Background: the tail of a 7.4 kg robotic mower rests on one trailing wheel. This part joins the wheel to its upright spindle. Heights are from the ground, distances from the swivel axis.

Requirements
- Wheel: 90 mm across, hub 32.8 mm wide, centre 45 mm up and 28 mm behind the axis.
- Axle: 8 mm steel, 40.2 mm between head and clip.
- Spindle: 8 mm steel, put in from below. Head 13 mm wide and 3 thick, its shoulder at height 91; above that, 10 mm of knurl, 8.08 mm in mean diameter. It must not turn or pull out, even when the fork is wet through.
- A 16 mm thrust washer lies on top, its underside at height 103.4.
- Screw heads above hang down to 103.5, between 24 and 33 mm from the axis.
- Load: 42 N, doubled over bumps.
- Wet grass, mud, frost. 30,000 a year.

A bump puts 85 N on the wheel, 28 mm behind the spindle, so the fork's bore must hold 2.4 N m. The boss gives it 12.4 mm of length: 6 × 2380 / (8 × 12.4²) = 12 MPa, which glass-filled nylon carries. It is moulded, because bent sheet would need a welded boss.

The fork is a hood with 3.2 mm walls, open below, in front and behind to shed mud. Its roof lies at height 100, under the passing screw heads, and only the boss rises to 103.4 to meet the washer. A rib across the roof ties the boss to both cheeks.

The bore is reamed to 8 mm, so the 8.08 mm knurl bites and still holds when the nylon swells. At the axle the cheeks are 33.5 mm apart, which leaves about 0.35 mm beside each end of the hub. The axle holes are 8.1 mm and come from two slides. The spindle's head stays 3 mm clear of the wheel.

CAD program (CadQuery, mm):

```python
"""Castor fork. The origin lies on the ground under the mower's drive axle, 310 mm ahead of the swivel axis; +y points to the tail."""

import math
import cadquery as cq

BOSS_DRAFT = 0.6


def slope(angle):
    return math.tan(math.radians(angle))


def pad(x, y, z, width, length, radius, grow):
    """A rounded outline at height z, grown by so much."""
    outline = cq.Sketch().rect(width + 2 * grow, length + 2 * grow).vertices().fillet(radius + grow)
    return outline.moved(cq.Location((x, y, z)))


def drafted(outline, root, tip, grow, draft):
    """An outline (x, y, width, length, radius), grown at height root, that narrows toward height tip."""
    x, y, *size = outline
    return cq.Workplane("XY").placeSketch(
        pad(x, y, root, *size, grow),
        pad(x, y, tip, *size, grow - abs(tip - root) * slope(draft)),
    ).loft(ruled=True)


def boss(x, y, diameter, root, tip, draft=BOSS_DRAFT):
    """A boss with that diameter at its free end."""
    length = abs(tip - root)
    return cq.Workplane(obj=cq.Solid.makeCone(
        diameter / 2 + length * slope(draft), diameter / 2, length,
        cq.Vector(x, y, root), cq.Vector(0, 0, tip - root),
    ))


def rib(x, y, length, thickness, root, tip):
    """A rib along x that is that thick at its free edge."""
    height = root - tip
    grow = height * slope(BOSS_DRAFT)
    return (
        cq.Workplane("XY", origin=(x, y, tip))
        .rect(length, thickness)
        .workplane(offset=height)
        .rect(length + 2 * grow, thickness + 2 * grow)
        .loft(ruled=True)
    )


SWIVEL_Y, TRAIL, CASTOR_R = 310, 28, 45
SLEEVE_Z = (105, 131)
CASTOR_PIN = 8
FORK_WIDTH, FORK_WALL, FORK_TOP = 40, 3.2, 100
FORK_BORE = CASTOR_PIN
AXLE_BORE = CASTOR_PIN + 0.1
THRUST_WASHER = (16, 8.4, 1.6)
FORK_SEAT = SLEEVE_Z[0] - THRUST_WASHER[2]
FORK_SIDE = [(SWIVEL_Y - 14, 110), (SWIVEL_Y - 14, 88), (SWIVEL_Y + 19, 39), (SWIVEL_Y + 23, 35), (SWIVEL_Y + 33, 35), (SWIVEL_Y + 37, 40), (SWIVEL_Y + 42, 90), (SWIVEL_Y + 48, 92), (SWIVEL_Y + 48, 110)]
SPINDLE_Z = 91

outline = (0, SWIVEL_Y + 17, FORK_WIDTH, 58, 6)
side_profile = cq.Workplane("YZ").polyline(FORK_SIDE).close().extrude(30, both=True)
spindle_bore = cq.Workplane("XY", origin=(0, SWIVEL_Y, 80)).circle(FORK_BORE / 2).extrude(35)
axle_bore = cq.Workplane("YZ", origin=(0, SWIVEL_Y + TRAIL, CASTOR_R)).circle(AXLE_BORE / 2).extrude(30, both=True)

fork = (
    drafted(outline, 34, FORK_TOP, 0.1, 0.6)
    .faces(">Z").edges().fillet(3.5)
    .cut(drafted(outline, 33, FORK_TOP - 3.5, 0.1 - FORK_WALL, 0.6))
    .intersect(side_profile)
    .union(boss(0, SWIVEL_Y, 14, FORK_TOP - 1, SPINDLE_Z))
    .union(boss(0, SWIVEL_Y, 14.5, FORK_TOP - 1, FORK_SEAT))
    .union(rib(0, SWIVEL_Y, 35, 2.2, FORK_TOP - 1, SPINDLE_Z + 1))
    .cut(spindle_bore)
    .cut(axle_bore)
)

result = fork
```
